A welding robot stands on a 220 mm square steel column with a 350 mm square top plate. The plate overhangs the column by 65 mm all round and needs stiffening at the middle of each side.

- Datum: the corner between the column's face and the plate's underside.
- The robot's bolts pull or push 40 mm out from the column's face. In a crash one side sees up to 15 kN; assume that one stiffener takes it all.
- A weld bead of up to 7 mm already runs along that corner.
- Column and plate are weldable structural steel. The column is 312 mm high.
- Stay within the plate's overhang.
- Workshop air, weld spatter.
- Four per robot, 6,000 a year.

The load bends the stiffener at the column: 15 kN × 40 mm = 600 N m. I use a flat triangular rib of S235, 10 mm thick, which welds readily to both neighbours. It runs 55 mm out under the plate, 10 mm short of the edge, and 120 mm down the column.

The inner corner is cut off by 10 × 10 mm, so the rib passes over the existing bead and sits tight on both faces. That leaves 110 mm of height at the column, and a stress of 600,000 / (10 × 110² / 6) = 30 N/mm².

Both tips end blunt, 12 mm wide, because a sharp point would burn away under the weld. The outline has straight edges only and no holes, so laser cutting finishes the piece. It has no left or right hand.

The part in build123d (millimetres):

```python
"""Gusset, drawn lying flat: from the datum corner x runs out under the plate and y down the column; z is the thickness."""

from build123d import *

def up(z, x=0, y=0):
    return Plane((x, y, z), (1, 0, 0), (0, 0, 1))


GUSSET_W, GUSSET_H, GUSSET_T = 55, 120, 10


def outline(face, points, corner=0):
    turning = sum(a[0] * b[1] - a[1] * b[0] for a, b in zip(points, [*points[1:], points[0]]))
    with BuildSketch(face) as sketch:
        Polygon(*(points if turning > 0 else points[::-1]), align=None)
        if corner:
            fillet(sketch.vertices(), corner)
    return sketch.sketch


with BuildPart() as gusset:
    extrude(outline(up(0), [(10, 0), (GUSSET_W, 0), (GUSSET_W, 12), (12, GUSSET_H), (0, GUSSET_H), (0, 10)]), GUSSET_T)

result = gusset.part
```
